- Carries a servo motor's rotor and drives a pump: 1680 N m peak, both ways, 6 kN radial at station -67, up to 2000 rpm. 300 a year.
- Stations run rearward from the flange's face.
- Output: 60 m6, tip at -134, key 18 x 11 x 110 from the tip, M20 centre thread.
- Lip seal for 80 mm, stations 6 to 16.
- Bearings: 80 bore at 22 to 61, located both ways; 70 bore at 526 to 561; each with a DIN 471 circlip, in front of the first and behind the second. A fixed cap behind the first has a 93 mm bore at 65 to 74.
- Core, 90 bore, 100 to 460, with a 12 mm ring at each end, all slid on from the rear. Two opposite keys 25 x 14 x 320. Locknut M85 x 2, 16 wide, from 472.
- A 31 mm hole at 570 to 576, then an encoder on a 14 mm stub ending at 596, M6 screw.

Start at the keyed end, the thinnest loaded section. With a 7 mm keyway 53 mm remains, and 1680 N m gives 57 MPa of shear there. Bending by 6 kN adds little, so heat-treated 42CrMo4 has a wide margin. The steel also lets the seal's land be hardened.

The shaft is turned from bar, 730 mm long, and its seats are ground between centres. The diameters fall from a 106 mm collar toward both ends, so every piece slides on from its own side. The collar ends at station 88 and stops the front ring; the locknut clamps the stack against it. A relief groove before the M85 thread lets the nut press on the ring.

The front bearing sits between a 92 mm shoulder and its circlip groove. Two keyways 9 deep, opposite each other, keep the rotor balanced. Behind the rear bearing the shaft drops to 30 mm, then to the encoder's stub.

Three details are small but needed. The seal's land starts with a 20 deg lead-in from 75.5 mm, which ends at station 4, short of the seal; after a 1 mm chamfer at 45 deg the lip would meet an edge of 77.9 mm and could be cut or folded. The inner corner at station -2 carries the full torque and the bending, so it has a 1 mm radius. The peak torque gives 40 MPa of shear there, which the radius lets about double; a sharp corner would raise it much further. The pump's designer is asked for a 1.5 mm chamfer on the hub's bore, to clear the radius. For grinding between centres, the M20 and the M6 hole each have a 60 deg cone at the mouth, since a centre can't run true on a thread's edge. The cones are 28.4 and 8.5 mm wide; the smaller leaves a ring of the stub's end for the encoder to be drawn against.

CAD program (CadQuery, mm):

```python
"""Shaft."""

import math
import cadquery as cq

DRAFT, LEAD_IN = 1, 1
PITCH = {2.5: 0.45, 3: 0.5, 4: 0.7, 5: 0.8, 6: 1, 8: 1.25, 10: 1.5, 12: 1.75, 20: 2.5}
FRONT_BEARING, FRONT_BEARING_AT = (80, 170, 39), 22  # 6316
REAR_BEARING, REAR_BEARING_AT = (70, 150, 35), 526  # 6314
CIRCLIP_SLOT = 2.65
FRONT_GROOVE_D = 76.5
REAR_GROOVE_D = 67
FRONT_BEARING_END = FRONT_BEARING_AT + FRONT_BEARING[2]
REAR_BEARING_END = REAR_BEARING_AT + REAR_BEARING[2]
SHAFT_D, SHAFT_TIP, SHOULDER_AT = 60, -134, -2
SHOULDER_R = 1  # in the inner corner at the shoulder, which carries the full torque
KEY = (18, 11, 110)
KEYWAY_DEPTH = 7
CENTRE_THREAD, CENTRE_THREAD_L, CENTRE_CONE_D = 20, 42, 28.4  # the thread of a DIN 332 centre hole, and the mouth of its cone
SEAT_FIT, SEAL_LAND_D = 0.015, 79.9  # k5 seats, h11 land
SEAL_LEAD_IN = (75.5, 20)  # where the seal's lip climbs onto the land: first diameter and slope
NECK_D, COLLAR_D, COLLAR_L, CORE_SEAT_D = 92, 106, 10, 90
ROTOR_KEY, ROTOR_KEYWAY_DEPTH, ROTOR_KEY_ANGLES = (25, 14, 320), 9, (0, 180)  # DIN 6885 form A, opposite for balance
NUT = (85, 110, 16)
NUT_RELIEF = (82, 5)
REAR_NECK_D, PASSAGE_D = 82, 30
STUB_D, STUB_END, STUB_THREAD_L, STUB_CONE_D = 14, 596, 14, 8.5  # the cone leaves a ring of the stub's end for the encoder
CORE_AT, CORE_L = 100, 360  # the core's front end and its length
CORE_END = CORE_AT + CORE_L
RING_T = 12
NUT_AT = CORE_END + RING_T
REAR_HUB_END = 578
REAR_RELIEF_END = 570
ENCODER_RECESS_FLOOR = REAR_HUB_END - 2


def lean(height, angle=DRAFT):
    return height * math.tan(math.radians(angle))


def turned(points):
    """A body of revolution about z through (radius, z) points."""
    return cq.Workplane("XZ").polyline(points).close().revolve(360, (0, 0, 0), (0, 1, 0))


def drill_depth(d, length):
    """Full-size depth of the core hole under a blind thread."""
    return length + 2.5 * PITCH[d]


def tapped(d, length, mouth):
    """A blind tapped hole from z = 0 down, with a 60 degree cone for a centre, its core hole and the carbide drill's point."""
    core, deep = round(d - PITCH[d], 1) / 2, drill_depth(d, length)
    return turned([(0, 0), (mouth / 2, 0), (d / 2, -lean((mouth - d) / 2, 60)), (d / 2, -length), (core, -length), (core, -deep), (0, -deep - lean(core, 20))])


def top_plane(level, start):
    """On top of a piece that lies along z from the station start: x across, y the station."""
    return cq.Plane(origin=(0, level, -start), xDir=(-1, 0, 0), normal=(0, 1, 0))


def shaft_steps():
    """(diameter, from, to) along the shaft."""
    front_groove, collar = FRONT_BEARING_AT - CIRCLIP_SLOT, CORE_AT - RING_T
    relief, thread_end, seat_end = NUT_AT - NUT_RELIEF[1], NUT_AT + NUT[2] + 1, REAR_RELIEF_END - 1.5
    return [(SHAFT_D + 0.02, SHAFT_TIP, SHOULDER_AT), (SEAL_LAND_D, SHOULDER_AT, front_groove), (FRONT_GROOVE_D, front_groove, FRONT_BEARING_AT),
            (FRONT_BEARING[0] + SEAT_FIT, FRONT_BEARING_AT, FRONT_BEARING_END), (NECK_D, FRONT_BEARING_END, collar - COLLAR_L), (COLLAR_D, collar - COLLAR_L, collar),
            (CORE_SEAT_D + 0.04, collar, relief), (NUT_RELIEF[0], relief, NUT_AT), (NUT[0], NUT_AT, thread_end), (REAR_NECK_D, thread_end, REAR_BEARING_AT),
            (REAR_BEARING[0] + SEAT_FIT, REAR_BEARING_AT, REAR_BEARING_END), (REAR_GROOVE_D, REAR_BEARING_END, REAR_BEARING_END + CIRCLIP_SLOT),
            (REAR_BEARING[0] - 0.1, REAR_BEARING_END + CIRCLIP_SLOT, seat_end), (PASSAGE_D, seat_end, ENCODER_RECESS_FLOOR), (STUB_D - 0.02, ENCODER_RECESS_FLOOR, STUB_END)]


def step_outline(step, stock=0):
    """(radius, z) along one step of the shaft, with a lead-in where a piece goes on; stock is left for grinding."""
    steps = shaft_steps()
    k, (d, start, end) = steps.index(step), step
    before, after = (steps[n][0] if 0 <= n < len(steps) else 0 for n in (k - 1, k + 1))
    r, edge = d / 2 + stock, LEAD_IN + stock
    front = [(r - edge, start), (r, start + edge)] if d > before + 5 else [(r, start)]
    if d == SEAL_LAND_D:
        rise = (SEAL_LAND_D - SEAL_LEAD_IN[0]) / 2
        front = [(r - rise, start), (r, start + lean(rise, 90 - SEAL_LEAD_IN[1]))]
    return [*front, (r, end - edge), (r - edge, end)] if d > after + 4.5 or d == NUT[0] else [*front, (r, end)]


shaft = turned([(0, SHAFT_TIP), *[point for step in shaft_steps() for point in step_outline(step)], (0, STUB_END)])

# the inner corner at the shoulder
reach = SHAFT_D / 2 + 1
shaft = shaft.edges(
    cq.selectors.BoxSelector((-reach, -reach, SHOULDER_AT - 1), (reach, reach, SHOULDER_AT + 1), boundingbox=True)
).fillet(SHOULDER_R)

# tapped holes in both ends
shaft = shaft.cut(
    tapped(CENTRE_THREAD, CENTRE_THREAD_L, CENTRE_CONE_D).rotate((0, 0, 0), (1, 0, 0), 180).translate((0, 0, SHAFT_TIP))
)
shaft = shaft.cut(tapped(6, STUB_THREAD_L, STUB_CONE_D).translate((0, 0, STUB_END)))

# keyway, open at the shaft's tip
shaft = shaft.cut(
    cq.Workplane(top_plane(SHAFT_D / 2 - KEYWAY_DEPTH, 0))
    .center(0, SHAFT_TIP)
    .slot2D(2 * KEY[2], KEY[0], 90)
    .extrude(KEY[1])
)

# rotor keyways
rotor_keyway = (
    cq.Workplane(top_plane(CORE_SEAT_D / 2 - ROTOR_KEYWAY_DEPTH, -CORE_AT - CORE_L / 2))
    .slot2D(ROTOR_KEY[2], ROTOR_KEY[0], 90)
    .extrude(ROTOR_KEY[1])
)
for angle in ROTOR_KEY_ANGLES:
    shaft = shaft.cut(rotor_keyway.rotate((0, 0, 0), (0, 0, 1), angle))

result = shaft
```
